Under the perforated floor of a food cabinet, one piece must carry two heaters and keep the controls and terminals away from their heat and from crumbs.

Datum: middle of the base panel's top; x right, y back, z up, mm.
1. Base panel: M4 screws at x ±170, y ±110.
2. Floor's underside at z 99; the heaters need 40 of air below it. They are 245 × 60, 18 high, lying along x at x 42, y ±90. Each has a boss for a 42 × 15 slot, reaching 14 below its seat, with leads under that.
3. Thermostat facing left at y 155, z 38: M4 screws 14 above and below, spindle hole 9, index mark 23 above. Its body is 44 high and 41 deep with tabs.
4. Cut-out, same wall: M4 at y 35, z 43 and 67.
5. Wires leave left through a 20 mm grommet hole at y 0, z 38.
6. A terminal block, 32 × 22 × 14, needs a roof. It hangs from it on an M4 × 20 weld stud at x −128, y 70. An M4 × 8 weld stud under the same roof, at x −128, y −55, takes the housing's earth wires.

Yearly need: 300.

Two heights solve this. The heaters want to lie low, and the controls need a taller space with a wall towards the heat. I fold both from one strip of 0.8 mm 304 stainless, 400 mm long, with six bends and no welded seams. Only the two studs, for the terminal block and the earth, are welded on after folding; they are bought parts and not in the program below.

The platform stands 35 mm high. That leaves 21 mm under the heaters' bosses for clips and leads, and puts the heaters' tops at 53, 46 mm below the floor. On the left a channel 64 mm wide rises to 75 mm. The 41 mm deep thermostat fits inside it, its inner wall screens off the heaters, and its roof keeps crumbs off the terminals. Thermostat and cut-out share the outer wall, the side away from the heat.

Feet 18 mm wide turn outward for the four base screws. Their holes are 5.5 mm, because six bends add up their errors. The holes for thermostat and cut-out lie in one flat wall, so 4.5 mm is enough.

The part in FreeCAD (millimetres):

```python
"""Electrical housing."""

import FreeCAD as App
import Part
from FreeCAD import Vector

SHEET = 0.8
RADIUS = 1
M4_CLEAR = 4.5
M4_WIDE = 5.5
SCREW_EDGE = 10
HOUSING_W, HOUSING_L, HOUSING_FOOT, HOUSING_SCREW_Y, CHANNEL_W, CHANNEL_H, PLATFORM_H = 320, 400, 18, 110, 64, 75, 35
HEATER_X, HEATER_Y, HEATER_SLOT = 42, 90, (42, 15)  # the standard slot of a 245 x 60 ceramic trough
DIAL_Y = 155
DIAL_Z = 38
SPINDLE_HOLE = 9
THERMOSTAT_SCREWS = 28
INDEX_R, INDEX_HOLE = 23, 2  # the mark that the dial is read against
CUT_OUT_Y, CUT_OUT_Z, CUT_OUT_SCREWS = 35, 55, 24  # on the thermostat's wall, out of the heaters' sight, with its tabs along the channel
GROMMET_HOLE = 20


def along_y(shape, corners):
    """Picks the lengthwise edges that run through those corners of the profile."""
    return [
        e for e in shape.Edges
        if any((e.CenterOfMass - Vector(x, 0, z)).Length < 0.01 for x, z in corners)
    ]


def wall_holes(points, d, deep=4):
    """Cutters for holes in the thermostat's wall, at those (y, z) points."""
    return [
        Part.makeCylinder(d / 2, 2 * deep, Vector(-HOUSING_W / 2 - deep, y, z), Vector(1, 0, 0))
        for y, z in points
    ]


# A platform for the heaters, and a taller channel that shields thermostat and terminals
half = HOUSING_W / 2
step, toe = CHANNEL_W - half, half + HOUSING_FOOT
top = [
    (-toe, SHEET), (-half, SHEET), (-half, CHANNEL_H), (step, CHANNEL_H),
    (step, PLATFORM_H), (half, PLATFORM_H), (half, SHEET), (toe, SHEET),
]
underside = [
    (-toe, 0), (-half + SHEET, 0), (-half + SHEET, CHANNEL_H - SHEET), (step - SHEET, CHANNEL_H - SHEET),
    (step - SHEET, PLATFORM_H - SHEET), (half - SHEET, PLATFORM_H - SHEET), (half - SHEET, 0), (toe, 0),
]
inside_bends = [top[1], top[4], top[6], underside[2], underside[3], underside[5]]
outside_bends = [top[2], top[3], top[5], underside[1], underside[4], underside[6]]

profile = [Vector(x, -HOUSING_L / 2, z) for x, z in top + underside[::-1]]
part = Part.Face(Part.makePolygon(profile + profile[:1])).extrude(Vector(0, HOUSING_L, 0))
part = part.makeFillet(RADIUS, along_y(part, inside_bends))
part = part.makeFillet(RADIUS + SHEET, along_y(part, outside_bends))

housing_screws = [
    Part.makeCylinder(M4_WIDE / 2, 4 * SHEET, Vector(x, y, -2 * SHEET))
    for x in (-half - SCREW_EDGE, half + SCREW_EDGE)
    for y in (-HOUSING_SCREW_Y, HOUSING_SCREW_Y)
]
heater_slots = [
    Part.makeBox(
        HEATER_SLOT[0], HEATER_SLOT[1], 4 * SHEET,
        Vector(HEATER_X - HEATER_SLOT[0] / 2, y - HEATER_SLOT[1] / 2, PLATFORM_H - 2 * SHEET),
    )
    for y in (-HEATER_Y, HEATER_Y)
]
dial_screws = [(DIAL_Y, DIAL_Z + s * THERMOSTAT_SCREWS / 2) for s in (-1, 1)]
cut_out_screws = [(CUT_OUT_Y, CUT_OUT_Z + s * CUT_OUT_SCREWS / 2) for s in (-1, 1)]

result = part.cut(
    housing_screws
    + wall_holes(dial_screws + cut_out_screws, M4_CLEAR)
    + wall_holes([(DIAL_Y, DIAL_Z)], SPINDLE_HOLE)
    + wall_holes([(DIAL_Y, DIAL_Z + INDEX_R)], INDEX_HOLE)
    + wall_holes([(0, DIAL_Z)], GROMMET_HOLE)
    + heater_slots
)
Part.show(result)
```
